Each pole of our 690 V breaker has a current sensor round its copper bar. This part holds the sensor's two ring windings, keeps them off the live bar and contains the resin that is poured over them.

- **Bar:** 40 × 16 mm, passing straight through the middle.
- **Windings:** stacked, 12.8 mm high together; 53.4 × 31.4 mm outside, 44.4 × 22.4 mm inside. The resin stands 4 mm over them.
- **Leads:** four thin wires side by side, 1.2 mm apart, leaving downward above the windings.
- **Seat:** a pocket in the moulded housing, centred on the bar, 58 × 48 mm at its mouth and 19 mm deep. It tapers by 0.5° a side, and a flat cover closes it. Two live screw heads, 13.4 mm across, lie flush in its floor under the windings, 11 mm to each side of the bar's middle and 15 mm below it.

Between bar and windings, and between screw heads and windings, the insulation must bear a 12 kV impulse. The bar runs warm at 1600 A, and the material must not feed a fire. Three a breaker makes 9,000 a year.

A ring-shaped cup answers this brief: closed toward the housing, open to the rear for windings and resin. It is injection moulded in glass-filled PA6, flame-retardant to V0, which bears the warmth of the bar. The open side lies on the core, with 0.5° of draft.

- **Bar window:** 40.9 × 16.9 mm at the open end and 0.3 mm smaller at the floor, so it slips over the bar everywhere.
- **Walls and floor:** 1.2 mm at the thinnest. The impulse puts 12 kV / 1.2 mm = 10 kV/mm across the inner wall, and resin behind it adds to that. The floor bears the same 10 kV/mm over the two screw heads, but alone, since the windings rest on it. A test must confirm both.
- **Outside:** 57.4 × 35.4 mm, tapered like the pocket.
- **Depth, 19 mm:** floor, windings and resin take 1.2 + 12.8 + 4 = 18 mm. The last millimetre keeps the resin from spilling, and the rim ends level with the pocket.
- **Notch:** 6 mm wide in the lower wall, starting at 14 mm, just above the windings. The four leads are cast in there. The resin stands 4 mm above the notch's bottom, so a dam must shut it until the resin has set.

The model, in FreeCAD:

```python
"""Sensor case. CT window for the bar 40 x 16.

The origin is the bar's middle, on the outside of the floor; Z runs to the rear and Y down.
"""

import math
import FreeCAD as App
import Part
from FreeCAD import Vector

DRAFT = 0.5
BAR_W, BAR_T = 40, 16  # 2.5 A/mm2
CASE_Y = (59, 108, 155)  # the moulded housing's front, split and rear
SENSOR_Y = 136
SENSOR_Z = (1.2, 7.4)
MEASURING_Z = (7.4, 14)
SENSOR_RIM, SENSOR_NOTCH = 9.7, 6  # the case's outside off the bar; the leads leave by a notch in it, cast into the resin


def outline(w, h, r, z):
    """A rectangle round the Z axis with its corners rounded by r."""
    x, y = w / 2, h / 2
    if not r:
        return Part.makePolygon([Vector(-x, -y, z), Vector(x, -y, z), Vector(x, y, z), Vector(-x, y, z), Vector(-x, -y, z)])
    up = Vector(0, 0, 1)
    return Part.Wire([
        Part.makeLine(Vector(-x + r, -y, z), Vector(x - r, -y, z)),
        Part.makeCircle(r, Vector(x - r, -y + r, z), up, 270, 360),
        Part.makeLine(Vector(x, -y + r, z), Vector(x, y - r, z)),
        Part.makeCircle(r, Vector(x - r, y - r, z), up, 0, 90),
        Part.makeLine(Vector(x - r, y, z), Vector(-x + r, y, z)),
        Part.makeCircle(r, Vector(-x + r, y - r, z), up, 90, 180),
        Part.makeLine(Vector(-x, y - r, z), Vector(-x, -y + r, z)),
        Part.makeCircle(r, Vector(-x + r, -y + r, z), up, 180, 270),
    ])


def pad_z(w, h, r, a, b, draft):
    """A block from a to b, w x h at a and narrowing towards b by the draft."""
    d = abs(b - a) * math.tan(math.radians(draft))
    end = outline(w - 2 * d, h - 2 * d, r - d if r else 0, b)
    return Part.makeLoft([outline(w, h, r, a), end], True, True)


def sensor_room(a, b):
    """A ring round the conductor: at a, from 1.65 off all its faces to 7.5 off the narrow and 8.5 off the broad ones."""
    outer = pad_z(BAR_W + 2 * 7.5, BAR_T + 2 * 7.5 + 2, 7.5 + 0.5, a, b, DRAFT)
    inner = pad_z(BAR_W + 3.3, BAR_T + 3.3, 1.7, a, b, -DRAFT)
    return outer.cut(inner)


def lead_notch(reach, a, b):
    notch = pad_z(SENSOR_NOTCH, reach - 6, 0, a, b, DRAFT)
    return notch.translated(Vector(0, BAR_T / 2 + (6 + reach) / 2, 0))


depth = CASE_Y[2] - SENSOR_Y
part = pad_z(BAR_W + 2 * SENSOR_RIM - 2, BAR_T + 2 * SENSOR_RIM, 9, depth, 0, DRAFT)
part = part.cut(sensor_room(depth, SENSOR_Z[0]))
part = part.cut(pad_z(BAR_W + 0.9, BAR_T + 0.9, 0.5, depth, 0, DRAFT))
part = part.cut(lead_notch(SENSOR_RIM + 2, depth, MEASURING_Z[1]))

result = part.removeSplitter()
Part.show(result)
```
